- Friction lining of a slipping clutch that winds tape onto a reel.
- It lies between a nylon disc and an acetal pulley on one axis. Both have flat faces out to 23.5 mm diameter, where their gear teeth begin; a 4 mm shaft passes through the middle.
- A spring presses the faces together with 1.6 N when they are 1 mm apart. Its rate is 0.39 N/mm. It stands between the shaft's head and the pulley, so its end, at 3.1 mm radius, rubs when the clutch slips.
- The disc is fixed to the shaft. The pulley is driven by a flat rubber belt, 2.8 x 0.6 mm and fitted 12% stretched, and runs loose on the shaft.
- The clutch should slip at 3.5 to 5.5 mN m, smoothly and without grease.
- It slips at roughly 15 to 60 rpm all the time a tape plays.
- 100,000 a year.

Dry, steady slip at low pressure is what felt does well, and it needs no lubricant. The lining is a flat ring stamped from 1 mm felt and glued to the disc, so that all rubbing happens on the pulley.

The outside is 23 mm, just inside the gear teeth, where loose fibres could be caught. The 12 mm hole keeps the friction well out from the axis: the mean radius is (11.5 + 6) / 2 = 8.75 mm. With a friction coefficient of about 0.3 the felt's torque is 0.3 × 1.6 × 8.75 = 4.2 mN m. The end of the steel spring rubs on the acetal too: with a coefficient of about 0.2 it adds 0.2 × 1.6 × 3.1 = 1.0 mN m. The belt pulls the pulley's bore against the shaft: with about 5 MPa for the rubber's modulus, each strand pulls with 0.12 × 5 × 2.8 × 0.6 = 1 N, and the two add 0.2 × 2 × 2 = 0.8 mN m at the shaft's 2 mm radius. Together that is 6.0 mN m, over the 5.5 mN m allowed, so the ring as drawn grips too hard. It must change to 18 mm outside with an 8 mm hole: the mean radius is then 6.5 mm, the felt gives 0.3 × 1.6 × 6.5 = 3.1 mN m, and the clutch slips at 4.9 mN m. The coefficient has to be confirmed on the chosen felt, and the slip torque on the whole clutch with its belt on.

The ring's area is 302 mm², so the pressure is only about 5 kPa and wear should be slow. If 0.3 mm does wear off, the spring loses 0.12 N, which takes about 6% off the torque.

The part in CadQuery (millimetres):

```python
"""Clutch felt."""

import cadquery as cq

outer = 23
inner = 12
length = 1

result = cq.Workplane("XY").circle(outer / 2).circle(inner / 2).extrude(length)
```
